This plate closes the top of a hollow arm that slides up and down on a robot. Origin on the arm's axis.

The arm's section runs from x −35 to 35 and y −24 to 40, with M5 threads at (±30, −19) and (±30, 35). Two screws pass through the plate and pull belt holders upward: an M5 at (0, −28.5) with up to 1.4 kN, and an M4 at (0, 45) with 1.0 kN. The holders lie on the arm's faces and reach out to y −38 and 50.

At the bottom of its stroke the arm lands, through this plate, on two 20 mm bumpers at (−75, ±26), with up to 1.75 kN.

On the +x face a guide block runs on a rail 20 wide, whose top is at x 52.5. If a belt breaks, the block must not leave the rail upward. 400 a year.

Everything here lies in one plane, so it is a flat plate: 8 mm S235, laser cut, drilled, tumbled and zinc plated.

The wing toward the bumpers sets the thickness. The bumpers push it up, off the arm, so it bends most at the two nearest M5 screws. There 1.75 kN acts with a lever of 45 mm, and the two holes leave 78 of the plate's 89 mm: 79 N m / 832 mm³ = 95 MPa, two fifths of yield. The wing runs to x −86 and covers both bumpers.

Across the arm the plate reaches from y −36 to 53, so that the heads of both belt holders' screws have a full seat. Four M5 screws hold it on the arm.

On the rail's side a lip, 24 mm wide, reaches to x 54. It stands 1.5 mm past the rail's top, in the way of the guide block. That is a thin catch, meant only for a broken belt.

The part in OpenSCAD (millimetres):

```openscad
// Product end plate. The origin is on the arm's axis, at the height of the robot's foot, so the plate's underside lies at z 1247.

$fn = 96;
eps = 0.01;

CLEAR_4 = 4.5;
CLEAR_5 = 5.5;

// The guide's ball block
guide_height = 30;
block_d = 5;

// What holds an end of the drive belt on a middle frame
anchor_thick = 12;
jack_z = 4.5;  // over the frame

CARRIER_T = 10;
UPRIGHT_SCREW_L = 25;

// The middle frame
half_w = 35;
front = 24;  // from the axis to the face with the drive belt, toward -y
rear = 40;   // from the axis to the face with the doubling belt, toward +y
top = 1247;
face = half_w + guide_height;
upright_t = UPRIGHT_SCREW_L - block_d;

END_PLATE_T = 8;
END_LIP = [19, 12];  // the lip would catch the final stage if the doubling belt broke

near = rear + CARRIER_T + 3;
far = -front - anchor_thick;
edge = half_w + 1.5;
lip_tip = half_w + END_LIP[0];
tip = -face - upright_t - 1;

module corner(x, y, r) {
    translate([x, y]) circle(r);
}

module plate_body() {
    hull() {
        for (y = [far + 2, near - 2]) corner(edge - 2, y, 2);
        for (y = [far + 4, near - 4]) corner(tip + 4, y, 4);
    }
}

module lip() {
    hull() {
        translate([0, -END_LIP[1]]) square([edge, 2 * END_LIP[1]]);
        for (y = [-1, 1]) corner(lip_tip - 2, y * (END_LIP[1] - 2), 2);
    }
}

module outline() {
    // rounds the inner corners beside the lip
    offset(r = -3) offset(delta = 3) {
        plate_body();
        lip();
    }
}

module hole(x, y, d) {
    translate([x, y, -eps]) cylinder(d = d, h = END_PLATE_T + 2 * eps);
}

// Its wing meets the bumpers, and it takes the jack screws of both belts.
module end_plate() {
    difference() {
        linear_extrude(END_PLATE_T) outline();

        // Into the corners of the middle frame's top
        for (x = [-half_w + 5, half_w - 5], y = [-front + 5, rear - 5])
            hole(x, y, CLEAR_5);

        // Jack screws of the drive belt and of the doubling belt's carrier
        hole(0, -front - jack_z, CLEAR_5);
        hole(0, rear + CARRIER_T / 2, CLEAR_4);
    }
}

translate([0, 0, top]) end_plate();
```
